A hand-cranked screw moves a carriage along a beam. Each end of the screw needs a support, 20 a year in all.

- The screw's axis runs 50 mm above a milled pad.
- The pad has two M8 threads, 52 mm to either side of the axis, 616 mm from the beam's middle.
- The screw's end carries a 20 × 47 × 14 mm ball bearing, pushed on from outside against a shoulder 601 mm from the middle.
- At one end, a 19 mm shaft continues outward.
- Along the screw, there is room from 597 mm, where the carriage's nut stops, to 643 mm, where a bracket begins.
- Thrust: 4.5 kN outward, when someone cranks hard against the stop.

Thrust pushes each bearing outward, so the 47 mm seat opens inward, is 14 mm deep and ends at a shoulder. Behind it a 41 mm hole leaves 3 mm of shoulder under the outer ring and lets the shaft through.

The block is 30 mm thick, from 601 to 631 mm, which clears nut and bracket by 4 and 12 mm. A boss of 32 mm radius leaves 8.5 mm round the bearing. Just above the foot, 4.5 kN × 33 mm bends a section of 64 × 30 mm with about 15 MPa.

The foot is 130 mm wide and 17 mm thick. Tipping loads its two M8 screws with 4.5 × 50/15/2 = 7.5 kN each, well under their preload. Fillets of 10.5 mm join foot and web. S355 is strong enough; the block is milled, with the seat bored for a press fit.

CAD program (CadQuery, mm):

```python
"""Bearing block.

The origin is on the screw's axis, in the outer face, 631 mm from the beam's middle.
x points away from the pad, which is at x = -50; z points toward the beam's middle.
"""

import cadquery as cq

SIDES = (-1, 1)
SCREW_OFF = 50
BLOCK_T = 30
BLOCK_FOOT = (17, 130)
BLOCK_BOSS = 32
BLOCK_SCREW = 52
BLOCK_BORE = 41
SCREW_BEARING = (20, 47, 14)  # 6204
SEAT_GRIP = 0.02
CLEARANCE = {5: 5.5, 6: 6.6, 8: 9, 10: 11, 12: 13.5, 16: 17.5, 20: 22}
LEAD_IN = 0.5

foot_t, foot_w = BLOCK_FOOT
foot_x = foot_t - SCREW_OFF

# Foot and boss
piece = (
    cq.Workplane("XY")
    .moveTo(-SCREW_OFF, -foot_w / 2)
    .lineTo(foot_x, -foot_w / 2)
    .lineTo(foot_x, -BLOCK_BOSS)
    .lineTo(0, -BLOCK_BOSS)
    .threePointArc((BLOCK_BOSS, 0), (0, BLOCK_BOSS))
    .lineTo(foot_x, BLOCK_BOSS)
    .lineTo(foot_x, foot_w / 2)
    .lineTo(-SCREW_OFF, foot_w / 2)
    .close()
    .extrude(BLOCK_T)
)

# Inner corners between foot and boss
piece = piece.edges(
    cq.selectors.BoxSelector(
        (foot_x - 1, -BLOCK_BOSS - 1, 0), (foot_x + 1, BLOCK_BOSS + 1, BLOCK_T)
    )
).fillet(10.5)

# Bearing seat with its lead-in, and the bore through
piece = (
    piece.copyWorkplane(cq.Workplane("XY", origin=(0, 0, BLOCK_T)))
    .cboreHole(BLOCK_BORE, SCREW_BEARING[1] - SEAT_GRIP, SCREW_BEARING[2])
    .faces(">Z")
    .edges("%CIRCLE")
    .edges(cq.selectors.RadiusNthSelector(1))
    .chamfer(LEAD_IN)
)

# Screw holes through the foot
piece = (
    piece.copyWorkplane(cq.Workplane("YZ", origin=(foot_x, 0, 0)))
    .pushPoints([(s * BLOCK_SCREW, BLOCK_T / 2) for s in SIDES])
    .hole(CLEARANCE[8], foot_t)
)

result = piece
```
